- Second reduction in a small, greased gearbox that is built left- and right-handed from the same pieces.
- Datum: this gear's axis and the case's parting plane, y 0.
- Driven by a pinion of 8 teeth, module 0.5, shifted 0.4, from y 4.1 to 6.85, axis 9.15 mm away. Ratio 3.5 to 1. That pinion is one piece with a crown gear 12.4 mm across, which lies beside this part from y 1.7 to 4.1.
- Drives a gear of 30 teeth, module 0.5, 16.2 mm across, axis 9.65 mm away. Its teeth lie from y -0.15 to 2.9 in left gearboxes and from 0.45 to 3.5 in right ones. Its hub, 3.6 mm thick, runs on past y 6. This part needs 8 teeth there.
- Turns on a fixed 1.5 mm steel pin between case faces at y -1 and 6.9. Radius available: 7.9 mm.
- 950 rpm free; 19 mN m at stall.
- Quantity: 100,000 a year.

The driven gear sits in two different places, so one part can serve both gearboxes only if its pinion is long. I run the eight teeth from y -0.85 to 4.6, which covers both with length to spare. At 5.3 mm across they pass the crown gear with 0.3 mm.

The 28-tooth wheel starts at 4.6, clear of the crown gear and of the driven gear's teeth. At 15.2 mm across it passes that gear's hub with 0.25 mm.

The pinion carries the most. At stall 19 mN m at the tip of one tooth, 2.65 mm out, is 7.2 N, over 3.05 mm of face. The tooth is 1.2 mm high and 0.68 mm thick at its root, so the bending stress is about 6 x 7.2 x 1.2 / (3.05 x 0.68 x 0.68) = 37 MPa, a little over half of acetal's strength of some 65 MPa. Wheel and pinion are one moulding, so no press fit has to hold this torque.

The wheel is thinned to a 1.2 mm web between hub and rim, which keeps the sections even and the teeth round as they cool. The bore is 1.65 mm and runs on the pin over 7 mm between its flared mouths, with 0.15 mm of play at each end.

The model, in CadQuery:

```python
"""Middle gear. z is its axis and the brief's y; z = 0 is the case's parting plane."""

import math
import cadquery as cq

MODULE, PRESSURE_ANGLE, THINNING, WHEEL_ADDENDUM = 0.5, 20, 0.05, 0.6
PINION_TEETH = 8
PINION_SHIFT = 0.4
PINION_TIP_D = 5.3
PINION_ROOT_D = 2.9
MIDDLE_TEETH = 28
MIDDLE_LEVELS = (4.6, 6.75)
GEAR_HUB_D = 3.8
GEAR_WEB = 1.2
GEAR_RIM = 1.1
GEAR_PLAY = 0.15
PIN_D = 1.5
PIN_PLAY = 0.15
CASE_WALL = 1.1
CASE_DEEP = 8.5
CASE_SHALLOW = -4.4
PIN_SEAT = -1
THRUST_H = 0.5


def polar(radius, angle):
    return radius * math.cos(math.radians(angle)), radius * math.sin(math.radians(angle))


CASE_INSIDE = CASE_SHALLOW + CASE_WALL, CASE_DEEP - CASE_WALL
THRUST_FACE = CASE_INSIDE[1] - THRUST_H
GEAR_ENDS = PIN_SEAT + GEAR_PLAY, THRUST_FACE - GEAR_PLAY


def tip_radius(teeth):
    return PINION_TIP_D / 2 if teeth == PINION_TEETH else MODULE * teeth / 2 + WHEEL_ADDENDUM


def base_radius(teeth):
    return MODULE * teeth / 2 * math.cos(math.radians(PRESSURE_ANGLE))


def half_tooth(teeth, r):
    """Half the angle that an involute tooth takes up at that radius."""
    shift, alpha, a = PINION_SHIFT * (teeth == PINION_TEETH), math.radians(PRESSURE_ANGLE), math.acos(min(base_radius(teeth) / r, 1))
    thick = MODULE * (math.pi / 2 + 2 * shift * math.tan(alpha)) - THINNING
    return math.degrees(thick / (MODULE * teeth) + math.tan(alpha) - alpha - math.tan(a) + a)


def spur_teeth(teeth, z0, z1, root_d=None):
    """Involute teeth, the first along +x."""
    root, tip = root_d / 2 if root_d else MODULE * (teeth / 2 - 1.25), tip_radius(teeth)
    start, step, foot_angle = max(base_radius(teeth), root), 360 / teeth, half_tooth(teeth, root)
    wheel = cq.Workplane("XY", origin=(0, 0, z0)).moveTo(*polar(root, -foot_angle))
    for k in range(teeth):
        rising, falling = [
            [polar(r, k * step + s * half_tooth(teeth, r)) for r in (start, (start + tip) / 2, tip)] for s in (-1, 1)
        ]
        if start > root:
            wheel = wheel.lineTo(*rising[0])
        wheel = wheel.threePointArc(rising[1], rising[2]).lineTo(*falling[2]).threePointArc(falling[1], falling[0])
        if start > root:
            wheel = wheel.lineTo(*polar(root, k * step + foot_angle))
        wheel = wheel.threePointArc(polar(root, (k + 0.5) * step), polar(root, (k + 1) * step - foot_angle))
    return wheel.close().extrude(z1 - z0)


def web(teeth, z0, z1):
    """The hollow that thins a wheel between its hub and its rim, from z1."""
    return (
        cq.Workplane("XY", origin=(0, 0, z1))
        .circle(MODULE * (teeth / 2 - 1.25) - GEAR_RIM)
        .circle(GEAR_HUB_D / 2 + 0.3)
        .extrude(z0 + GEAR_WEB - z1)
    )


def bore(d, z0, z1):
    return (
        cq.Workplane("XZ")
        .polyline([(0, z0), (d / 2 + 0.2, z0), (d / 2, z0 + 0.3), (d / 2, z1 - 0.3), (d / 2 + 0.2, z1), (0, z1)])
        .close()
        .revolve(360, (0, 0, 0), (0, 1, 0))
    )


result = (
    spur_teeth(MIDDLE_TEETH, *MIDDLE_LEVELS)
    .cut(web(MIDDLE_TEETH, *MIDDLE_LEVELS))
    .union(spur_teeth(PINION_TEETH, GEAR_ENDS[0], MIDDLE_LEVELS[0], PINION_ROOT_D))
    .cut(bore(PIN_D + PIN_PLAY, *GEAR_ENDS))
)
```
